In a lever tube bender this part ties the pivot of a pressing shoe to the centre of the bending wheel, 113 mm away, and swings round with it. It lies behind both, so that the front stays open for the tube.

At each pivot a bolt with a 16.92 mm shoulder and an M12 end is clamped to it by a nut 18 mm across flats. Wheel and shoe bear on its front face. The pull between the pivots is up to 2 kN and acts 13.5 mm in front of that face. The shoe closes against one long edge, 24 mm from its pivot, and the wheel stops the swing against the edges. Both contacts are set 12.5 mm from the line of the pivots. 4,000 a year, for site use.

The pull is off to one side, so bending sizes this part and tension hardly matters. In 8 mm plate the arm is 13.5 + 4 = 17.5 mm and the moment 35 N m. Across a 12.1 mm hole in a 25 mm width that is at most 254 MPa, plus 19 MPa of tension, if the clamped bolt carries none of it. C45 yields at 340 MPa. With 6 mm plate the bending would be 426 MPa.

The width of 25 mm follows from the contacts at 12.5 mm, and the ends are round about the pivots. The outline is laser cut, which needs no die. Both holes are finished in one jig to hold the 113 mm. On the front face each has a small countersink to 13.1 mm, which clears the tool radius at the root of the bolt's shoulder. Zinc plating protects it.

CAD program (OpenSCAD, mm):

```openscad
// Link.

$fn = 96;

PIVOT_SPACING = 113;
LINK_W = 25;
LINK_T = 8;
LINK_HOLE = 12.1;
LINK_SINK = 13.1;

eps = 0.01;

// Through hole with a 90 degree countersink in the top face
module csk_hole() {
    translate([0, 0, -eps])
        cylinder(h = LINK_T + 2 * eps, d = LINK_HOLE);
    translate([0, 0, LINK_T - LINK_SINK / 2])
        cylinder(h = LINK_SINK / 2 + eps, r1 = 0, r2 = LINK_SINK / 2 + eps);
}

module link() {
    difference() {
        linear_extrude(LINK_T)
            hull()
                for (y = [0, PIVOT_SPACING])
                    translate([0, y]) circle(d = LINK_W);

        for (y = [0, PIVOT_SPACING])
            translate([0, y, 0]) csk_hole();
    }
}

link();
```
